Each axis of a CNC router finds its zero when a roller switch on a plate meets a trip piece on the rail, three a machine and 240 a year. One M5 screw into a slot nut holds the piece. The switch's mounting line runs parallel to the rail's slot, 22.4 mm to one side or the other, depending on the axis. From that line the free roller reaches 16.8 mm; it must be pressed to 14.4 mm, trips at 14.8 and bottoms at 14.0, and switches scatter by 0.8 mm. The roller is 3 mm wide, its middle 9.65 or 11.05 mm above the rail's face. Only the space between 7.85 and 12.85 mm above that face is free of moving plates. On two axes the plate's edge is 4.8 mm ahead of the roller and travels 8 mm on after the switch trips.

The trip piece must reach over or under a moving plate, so it is a low foot with a raised finger. The finger lies 8.8 to 12 mm above the rail, which leaves 0.95 and 0.85 mm to the plates and still covers more than 2 mm of the roller.

Its flanks are 8 mm either side of the screw, which presses the roller to 14.4 mm. They are symmetrical, so one piece serves switches on either side. A 30° ramp falls 4 mm towards the tip and catches the free roller. The crest is 27 mm from the screw, far enough for the plate to run on 8 mm without touching the foot.

The screw's slot lets the piece shift 1.25 mm each way, more than the switches scatter. I print it in ABS, standing on its heel, so foot and finger rise as walls without support.

The model, in CadQuery:

```python
"""Home cam. Its screw stands on the origin; its finger reaches along x over the moving plate, and either flank presses a roller."""

import math
import cadquery as cq

M5 = 5
CLEAR = {M5: 5.5}
CAM_W, CAM_HEEL, CAM_FOOT, CAM_H, CAM_FINGER = 16, 6, 4, 12, 3.2
CAM_CREST, CAM_RAMP, CAM_RAMP_ANGLE = 27, 4, 30  # the flank runs straight from the screw to the crest, and the ramp falls from there
CAM_SET = 1.25  # a cam shifts so far each way across its slot, for switches that scatter by 0.8

shoulder, tip = CAM_HEEL + CAM_H - CAM_FOOT, CAM_CREST + CAM_RAMP / math.tan(math.radians(CAM_RAMP_ANGLE))
flank = [(-CAM_HEEL, -CAM_W / 2), (CAM_CREST, -CAM_W / 2), (tip, CAM_RAMP - CAM_W / 2)]
plan = cq.Workplane("XY").polyline(flank + [(x, -y) for x, y in reversed(flank)]).close().extrude(CAM_H)
slot = cq.Workplane("XY").slot2D(2 * CAM_SET + CLEAR[M5], CLEAR[M5], 90).extrude(CAM_H)

cam = (
    cq.Workplane("XZ")
    .polyline([(-CAM_HEEL, 0), (shoulder, 0), (shoulder, CAM_H - CAM_FINGER), (tip, CAM_H - CAM_FINGER), (tip, CAM_H), (shoulder, CAM_H),
               (CAM_HEEL, CAM_FOOT), (-CAM_HEEL, CAM_FOOT)])
    .close()
    .extrude(CAM_W / 2, both=True)
    .intersect(plan)
    .cut(slot)
)

result = cam
```
